The connector box of a palletizing robot is screwed to the base, and cables pass through the joint, which has to keep out dust and splashing water from 0 to 45 °C. The joint face is 270 mm wide and 172 mm high; its centre is the datum. The box's opening is 170 x 102 mm, centred 2 mm above the datum, and the base's is 176 x 128 mm, centred 3 mm below it. Four M8 screws cross the joint, at ±80 mm and 74 mm up, and at ±36 mm and 76 mm down. The faces stand 1.6 mm apart when tightened. Supply is 150 a year.

Two milled faces 1.6 mm apart suit a flat sheet seal. EPDM 2 mm thick is squeezed by a fifth, enough to follow the faces, and it stands weather and washing water.

The outline fills the 270 x 172 mm face, with 6 mm corners. The window follows the smaller opening, 170 x 102 mm with 20 mm corners, so the rubber does not narrow the cables' way.

The tightest place is below, where the lower screws stand between the base's opening and the outer edge. With 9 mm holes, 4.5 mm of squeezed rubber remains inside each screw and 5.5 mm outside. At 150 a year a cutting die is hard to justify, so the laser cuts it from sheet.

The part in CadQuery (millimetres):

```python
"""Box gasket. The origin is the joint face's centre and Y points down, so the upper screws lie at -Y. The z in BOX_BOLTS is a height above the floor, where the centre is at 97."""

import cadquery as cq


def grid(us, vs):
    return [(u, v) for u in us for v in vs]


BOX_HALF = 135
BOX_BOLTS = (grid((-80, 80), (171,)), grid((-36, 36), (21,)))  # upper and lower: y, z
GASKET_FREE = 2
CLEAR = {3: 3.4, 4: 4.5, 5: 5.5, 6: 6.6, 8: 9, 10: 11, 12: 13.5, 16: 17.5, 20: 22}
BOX_GASKET_Z = 97


def rounded_plate(w, h, r):
    return cq.Workplane("XY").rect(w, h).extrude(GASKET_FREE).edges("|Z").fillet(r)


bolts = [(y, BOX_GASKET_Z - z) for row in BOX_BOLTS for y, z in row]

result = (
    rounded_plate(2 * BOX_HALF, 172, 6)
    .cut(rounded_plate(170, 102, 20).translate((0, -2, 0)))
    .faces(">Z")
    .workplane(origin=(0, 0, 0))
    .pushPoints(bolts)
    .hole(CLEAR[8])
)
```
